The deck of a 100 t transfer cart is made up of flat plates, and this one fills half of its middle strip: 3,000 mm from the cross seam at the cart's centre to the cart's end, and 1,490 mm between two lengthwise seams, where it must join its neighbours flush and at full strength. Centred in its width, 1,935 mm from the cross seam, it leaves room for a pair of flush hatch leaves that together measure 832 mm lengthwise by 582 mm, with 10 mm corner radii. A block of 200 by 200 mm bearing 245 kN may stand anywhere on it, over free spans of up to 450 mm; the deck is put together upside down, and 12 plates are needed a year.

The block decides the thickness. On a 450 mm span, with a 650 mm strip taking part, 245 kN bends the plate with 21.5 kN m. At 25.4 mm that is 307 MPa, under the 345 MPa at which S355 yields. Below 24 mm the same sum passes yield. The real stress is lower, because the plate runs on over its supports.

It is a flat laser-cut blank. The hatch opening is 840 by 590 mm with 14 mm corners, which leaves an even 4 mm round the leaves. Three edges meet other plates, so each is bevelled at 30 degrees to form half of a 60 degree V, with a 3 mm root face at the top. The V opens downward, which is upward while the deck lies on its face. A sealing run from above then completes the joint and is ground flush. The edge at the cart's end stays square.

The part in build123d (millimetres):

```python
"""Deck servo plate."""

import math
from build123d import *

PLATE = 25.4
LENGTH = 6000
END = LENGTH / 2
COVER_GAP = 4
HATCH_W = 590
HATCH_L = 840
SEAM_Y, SEAM_ROOT, SEAM_ANGLE = 745, 3, 60  # the deck's butt welds: a V from below, and a sealing run from above that is ground flush
SET_X = 1935


def span(x0, x1, y0, y1, r=0):
    """A rectangle between limits."""
    with BuildSketch(mode=Mode.PRIVATE) as s:
        with Locations(((x0 + x1) / 2, (y0 + y1) / 2)):
            RectangleRounded(abs(x1 - x0), abs(y1 - y0), r) if r else Rectangle(abs(x1 - x0), abs(y1 - y0))
    return s.sketch


def outline(points, rounds=None, plane=Plane.XY):
    """A polygon; rounds maps the number of a corner to its radius."""
    with BuildSketch(plane, mode=Mode.PRIVATE) as s:
        Polygon(*points, align=None)
        for k, r in (rounds or {}).items():
            fillet(s.vertices().sort_by_distance((*points[k], 0))[0], r)
    return s.sketch


def discs(points, d):
    return Sketch([Face(Wire.make_circle(d / 2, Plane.XY.shift_origin((x, y, 0)))) for x, y in points])


def slots(points, length, width):
    with BuildSketch(mode=Mode.PRIVATE) as s:
        with Locations(*points):
            SlotOverall(length, width)
    return s.sketch


def opening(length, width, r=0, more=0):
    """A round, an oval or a rectangle with round corners, grown by more."""
    length, width = length + more, width + more
    return span(-length / 2, length / 2, -width / 2, width / 2, r + more / 2) if r else slots([(0, 0)], length, width) if length > width else discs([(0, 0)], width)


def deck_half(sx):
    """A middle plate as cut."""
    with BuildSketch(mode=Mode.PRIVATE) as s:
        add(span(0, sx * END, -SEAM_Y, SEAM_Y))
        if sx > 0:
            add(Pos(SET_X, 0) * opening(HATCH_L, HATCH_W, 10 + COVER_GAP), mode=Mode.SUBTRACT)
    return s.sketch


def deck_plate(blank):
    """Bevelled along the seams."""
    root, half = PLATE / 2 - SEAM_ROOT, PLATE * math.tan(math.radians(SEAM_ANGLE / 2))
    with BuildPart(mode=Mode.PRIVATE) as p:
        extrude(blank, amount=PLATE / 2, both=True)
        for plane, u in ((Plane.XZ, 0), (Plane.YZ, -SEAM_Y), (Plane.YZ, SEAM_Y)):
            extrude(outline([(u, root), (u - half, root - PLATE), (u + half, root - PLATE)], plane=plane), amount=LENGTH, both=True, mode=Mode.SUBTRACT)
    return p.part


with BuildPart() as p:
    add(deck_plate(deck_half(1)))

result = p.part
```
